Low in the wall of a fruit press's juice pot, this outlet must take a push-on food hose of 8 mm bore and end clear of the base, whose front edge is 120 mm from the pot's axis. The pot is stainless steel 304, with an outside radius of 96.3 mm, a 0.8 mm wall and a 9.4 mm hole, and inside it a loose basket, 181.2 mm across, has 4.9 mm of room all round, is lowered in from above and may come to rest against the outlet. Even then a passage equal to a 6 mm bore must stay open; the joint must be tight, and 10,000 are needed a year.

A tube that ended flush with the wall could be shut by the basket. So the spout has a spigot that reaches through the wall, up to 4.2 mm into the pot, and its end is ground to a 22 degree slant with the long side down. The basket can touch only the tip. The mean gap in front of the bore is then 4.5 mm x tan 22° = 1.8 mm, and round its edge π x 7 x 1.8 = 40 mm² stays open, against 28 mm² for a 6 mm bore. The slant also guides the basket past as it is lowered.

The tube is 9 mm outside, so the hose stretches by 1 mm and grips. The bore is 7 mm. The tube stands 42 mm out from the pot and ends 18 mm beyond the base.

A 15 mm flange, 2.5 mm thick, sets the depth and takes the weld all round. The spout is turned from 304, the pot's alloy.

The part in CadQuery (millimetres):

```python
"""Spout. z = 0 is the flange's seat on the pot's outside, 96.3 mm from the pot's axis; +Z points out of the pot, and -Y is down once fitted."""

import math

import cadquery as cq

SPOUT_D = 9
SPOUT_BORE = 7
SPOUT_L = 42
FLANGE_D, FLANGE_T = 15, 2.5
SPIGOT_L, SPIGOT_SLANT = 5, 22  # the slanted inner end, long side down, holds the loose basket off the bore
CHAMFER = 1

slope = math.tan(math.radians(SPIGOT_SLANT))

# everything below the slanted end, drawn wider than the tube
below_slant = (
    cq.Workplane("YZ")
    .polyline(
        [
            (-SPOUT_D, -SPIGOT_L - SPOUT_D / 2 * slope),
            (SPOUT_D, -SPIGOT_L + 1.5 * SPOUT_D * slope),
            (SPOUT_D, -3 * SPIGOT_L),
            (-SPOUT_D, -3 * SPIGOT_L),
        ]
    )
    .close()
    .extrude(SPOUT_D, both=True)
)

flange = (
    cq.Workplane("XY")
    .circle(FLANGE_D / 2)
    .extrude(FLANGE_T)
    .faces(">Z")
    .edges()
    .chamfer(CHAMFER)
)

spout = (
    cq.Workplane("XY", origin=(0, 0, -2 * SPIGOT_L))
    .circle(SPOUT_D / 2)
    .extrude(2 * SPIGOT_L + SPOUT_L)
    .cut(below_slant)
    .union(flange)
    .faces(">Z")
    .workplane(origin=(0, 0, SPOUT_L))
    .hole(SPOUT_BORE)
)

result = spout
```
